- A fixed blade: a sliding hook draws enamelled copper wire, up to 1.2 mm thick, past its edge and shears it.
- It lies on the flat side of a steel anvil, 28 mm high. Datum: the anvil's nose and the hook's centre line.
- The anvil has two M3 threads, one 25 mm behind the nose and 9.5 mm below the line, the other 10 mm behind and 9.5 mm above.
- The anvil's flange begins 34 mm behind the nose.
- The hook's side runs 0.05 mm from the plane on which the blade lies.
- The cut takes 250 N, pushing the blade back along the anvil.
- It must be easy to replace. 200 a year.

The edge has to stay sharp against copper and enamel, so this is O1 tool steel hardened to 60 HRC. The outline is laser-cut from flat stock and the holes are drilled while it is soft. After hardening, both faces, the front end and the bevel are ground, so no laser-cut skin is left at the cutting edge. The ground face lies on the anvil and sets the 0.05 mm shearing gap without shims.

The blade is 3 mm thick, 28 mm high and 32.5 mm long. Its edge stands 1.5 mm beyond the nose, so the wire meets the blade before the anvil. A bevel drops back 3.5 mm across the thickness and stops at a land 0.25 mm wide. The wire presses on that land with 250 / (1.2 × 0.25) = 830 N/mm², which hardened steel bears and a knife edge would not.

Two M3 screws clamp it, with 125 N each to hold by friction. The rear end stays 3 mm clear of the flange.

The model, in OpenSCAD:

```openscad
// Cutter blade. The origin lies on the hook's centre line, 56 mm behind the anvil's nose; y runs toward the nose and z up.

$fn = 96;

eps = 0.01;

clear_3 = 3.4;  // clearance hole for M3

hook_w = 8;
hook_play = 0.1;
anvil_flange = 22;
anvil_nose = 56;
anvil_h = 28;
channel_x = (hook_w + hook_play) / 2;
blade_t = 3;
blade_edge = anvil_nose + 1.5;
blade_land = 0.25;
blade_bevel = 3.5;
blade_holes = [[-channel_x, 31, -9.5], [-channel_x, 46, 9.5]];

module cutter_blade() {
    face = -channel_x;
    back = -channel_x - blade_t;

    difference() {
        translate([0, 0, -anvil_h / 2])
            linear_extrude(height = anvil_h)
                polygon([
                    [face, anvil_flange + 3],
                    [face, blade_edge],
                    [face - blade_land, blade_edge],
                    [back, blade_edge - blade_bevel],
                    [back, anvil_flange + 3]
                ]);

        for (p = blade_holes)
            translate(p + [eps, 0, 0])
                rotate([0, -90, 0])
                    cylinder(d = clear_3, h = blade_t + 2 * eps);
    }
}

cutter_blade();
```
